Please design the plate that carries a model car's steering and front wheels. It floats on two rubber grommets above the car's floor, with a 1.5 mm gap. The grommets suit a 5 mm hole in 1.5 mm sheet. Take the rear grommet as the datum, x forward and y to each side.

- Front grommet: x 41.
- Kingpins, M2 studs: x 22.5, y ±28.
- Servo posts, tapped M2 from below: x 16.2, y ±13.9.
- Radio tray posts, likewise: x -0.2, y ±8.

Each wheel's inner face is 3.5 mm outboard of its kingpin and swings with it. A 2.6 mm peg turns with each wheel, 4.8 mm behind the pin and 1.3 mm outboard. It must strike the plate once the wheel's front has swung 27.5 degrees outboard.

One wheel may see 2 N up, 9 mm outboard of its pin, and 2 N sideways at the carpet, 6.25 mm below the plate's middle. We need 1,000 a year.

The grommets settle the thickness at 1.5 mm. I rout the plate from 7075-T6 sheet and anodise it; at this volume a flat profile needs no tooling.

From the middle, two arms taper out to the kingpins and end in a 2.8 mm radius, so the wheels can swing round the tips. Each arm's rear edge is also the steering stop. It is a straight line placed so that the peg touches it at 27.5 degrees.

The weakest place is the tip beside the 2.2 mm kingpin hole, where 3.3 mm of width is left. The moment there is 2 × 9 + 2 × 6.25 = 30.5 N mm, which gives about 25 MPa against the sheet's 500.

The four post holes are countersunk from below. A raised button head of 1.1 mm would leave only 0.4 mm above the floor, and the plate has to move on its rubber.

The part in CadQuery (millimetres):

```python
"""Front plate. x = 0 is the car's rear axle, so the rear grommet is at x = 93.5; the underside is at z = 0."""

import cadquery as cq

SIDES = (1, -1)  # left, right
M2_CLEAR = 2.2
CSK_D = 3.8
GROMMET_HOLE = 5
WHEELBASE = 112
CARBON = 1.5
FRONT_OUTLINE = [(89, 11.5, 3), (108, 16.5, 3), (116, 34.8, 2.8), (126.5, 8, 5), (138.7, 3.3, 3.2)]
GROMMET_X = (93.5, 134.5)
TRAY_FIX = (93.3, 8)
TRAIL = 4
KINGPIN = (WHEELBASE + TRAIL, 28)
SERVO_X = 115.5
SERVO_EAR_AT = 4
SERVO_HOLES = 27.8
SERVO_POST_FLAT = 1.8
SERVO_POST_X = SERVO_X - SERVO_EAR_AT - SERVO_POST_FLAT


def both_halves(half):
    return [*half, *[(x, -y, r) for x, y, r in reversed(half)]]


def outline(corners, thickness):
    """A polygonal plate with rounded corners."""
    body = cq.Workplane("XY").polyline([c[:2] for c in corners]).close().extrude(thickness)
    for x, y, r in corners:
        body = body.edges(cq.selectors.NearestToPointSelector((x, y, thickness / 2))).fillet(r)
    return body


def pair(x, y):
    return [(x, s * y) for s in SIDES]


UNDERSIDE = cq.Plane(origin=(0, 0, 0), xDir=(1, 0, 0), normal=(0, 0, -1))


def from_below(points):
    return [(x, -y) for x, y in points]


SERVO_POSTS = pair(SERVO_POST_X, SERVO_HOLES / 2)
FRONT_SCREWS = [*pair(*TRAY_FIX), *SERVO_POSTS]

plate = (
    outline(both_halves(FRONT_OUTLINE), CARBON)
    .copyWorkplane(cq.Workplane(UNDERSIDE))
    .pushPoints([(x, 0) for x in GROMMET_X])
    .hole(GROMMET_HOLE)
    .pushPoints(from_below(pair(*KINGPIN)))
    .hole(M2_CLEAR)
    .pushPoints(from_below(FRONT_SCREWS))
    .cskHole(M2_CLEAR, CSK_D, 90)
)

result = plate
```
